Please design the piece that holds a planetary reducer under a plate. Take the reducer's axis and the front face of its 41 mm square flange as datum. In front of the flange a 40 mm round pilot runs forward 10.5 mm. Four M3 x 14 screws come through the 6 mm flange on a 46 mm circle, at the corners. The plate's lower face is 27.5 mm above the axis, and two M5 screws come down through it, 22 mm to each side and 5 mm ahead of the flange, reaching 7.6 mm below the plate.

A rotating arm, with its screw head, starts 13 mm ahead of the flange. Another support already fixes the reducer's axis, so this piece must hold the reducer without forcing it sideways. Peak torque is 10 N m, reversing, and the arm adds a side load of up to 0.6 kN on the reducer. All six screws are class 12.9. Dry indoor use; we need 600 a year.

Since the axis is already fixed elsewhere, a close fit here would bend the shaft. The bore is 40.2 mm round the 40 mm pilot, and the foot has no dowels. The bracket settles where the reducer puts it and then holds by screw friction. The 10 N m puts 10 / 0.044 = 227 N on each foot screw, and the side load up to 600 x 0.0352 / 0.044 = 480 N more, when it slants downward, square to the 35.2 mm line from the axis to the other screw. That makes 707 N, against the 9 kN with which each M5 screw clamps at 8 N m; the friction of the two holds 2 x 9000 x 0.12 = 2160 N against the 600 N. At the flange, friction must hold 10 / 0.023 + 600 = 1035 N. The four M3 screws clamp with 3.7 kN each at 2 N m, and hold 4 x 3700 x 0.12 = 1776 N.

It is milled from a C45 block and nickel plated, with bore, foot and the face under the flange cut in one set-up. That face must be square to the foot, or the M3 screws would tilt the reducer as they draw its flange down. At 10 mm thick it fits the 13 mm of room, gives the M3 screws 8 mm of thread, and puts the M5 holes in the middle of the foot.

The width of 54 mm leaves 2.5 mm outside each M5 hole. The lower corners are bevelled by 11 mm, where there is only spare metal beyond the M3 holes.

CAD program (build123d, mm):

```python
"""Motor bracket. The reducer's axis is z, and the plate lies at +y. The flange's front face lies on the bracket at z = 10; the face at z = 0 looks toward the arm."""

import math
from build123d import *

BASE_RISE = 27.5
LEAD_IN, EDGE = 0.3, 0.3
DRILL_TIP = 140  # point angle of blind holes
DOWEL_D = 3
DOWEL_HOLE = 6
BASE_TAP = 11
OUTPUT_FACE = 60
FRAME = 40
FRAME_PCD = 46
FRAME_HOLE = FRAME_PCD / 2 * math.sqrt(0.5)
CASE_START = 13.5
BRACKET_T, BRACKET_W, BRACKET_HEAD, BRACKET_BEVEL = 10, 54, 23, 11
BRACKET_IN = OUTPUT_FACE + CASE_START - BRACKET_T
BRACKET_BORE = FRAME + 0.2
BRACKET_SCREW = 22


def turned(profile):
    """A solid of revolution about z from (radius, z) corners."""
    with BuildPart() as part:
        with BuildSketch(Plane.XZ):
            Polygon(*profile, align=None)
        revolve(axis=Axis.Z)
    return part.part


def blind_hole(d, depth, mouth=0.0):
    """A drilled hole from z = 0 down, with its point and a lead-in."""
    r = d / 2
    top = [(r + mouth, 0), (r, -mouth)] if mouth else [(r, 0)]
    return turned([(0, 0), *top, (r, -depth), (0, -depth - r / math.tan(math.radians(DRILL_TIP / 2)))])


def through_hole(d, depth):
    """A fitting hole from z = 0 down, with a lead-in at both ends."""
    r = d / 2
    return turned([(0, 0), (r + LEAD_IN, 0), (r, -LEAD_IN), (r, LEAD_IN - depth), (r + LEAD_IN, -depth), (0, -depth)])


def upright_outline(width, rise, head, bevel):
    """The bracket seen along its bore: the foot at +y, the lower corners bevelled."""
    w = width / 2
    return [(w, rise), (-w, rise), (-w, bevel - head), (bevel - w, -head), (w - bevel, -head), (w, bevel - head)]


def bracket_holes():
    return [(BRACKET_IN + BRACKET_T / 2, s * BRACKET_SCREW) for s in (-1, 1)], []


def foot_holes(holes, inner_face):
    """The foot's holes in the bracket's own (x, z). Radial distances run along the reducer's axis, from a point 73.5 ahead of the flange."""
    return [(across, radial - inner_face) for radial, across in holes]


def upright(outline, thickness, rise, bore, holes, inner_face, tap_depth):
    """The bracket without its M3 holes: its bore along z, the face toward the arm at z = 0 and its foot at y = rise."""
    screws, dowels = (foot_holes(h, inner_face) for h in holes)
    drillings = [(blind_hole(5, tap_depth), p) for p in screws] + [(blind_hole(DOWEL_D, DOWEL_HOLE, LEAD_IN), p) for p in dowels]
    with BuildPart() as part:
        with BuildSketch():
            Polygon(*outline, align=None)
        extrude(amount=thickness)
        chamfer(part.edges().group_by(Axis.Z)[0] + part.edges().group_by(Axis.Z)[-1], EDGE)
        add(bore, mode=Mode.SUBTRACT)
        for hole, (x, z) in drillings:
            with Locations(Plane((x, rise, z), z_dir=(0, 1, 0))):
                add(hole, mode=Mode.SUBTRACT)
    return part.part


FRAME_HOLES = [(x * FRAME_HOLE, y * FRAME_HOLE) for x, y in ((1, 1), (-1, 1), (-1, -1), (1, -1))]

outline = upright_outline(BRACKET_W, BASE_RISE, BRACKET_HEAD, BRACKET_BEVEL)
bore = Pos(0, 0, BRACKET_T) * through_hole(BRACKET_BORE, BRACKET_T)
blank = upright(outline, BRACKET_T, BASE_RISE, bore, bracket_holes(), BRACKET_IN, BASE_TAP)
with BuildPart() as bracket:
    add(blank)
    with Locations(*FRAME_HOLES):
        Hole(3 / 2)

result = bracket.part
```
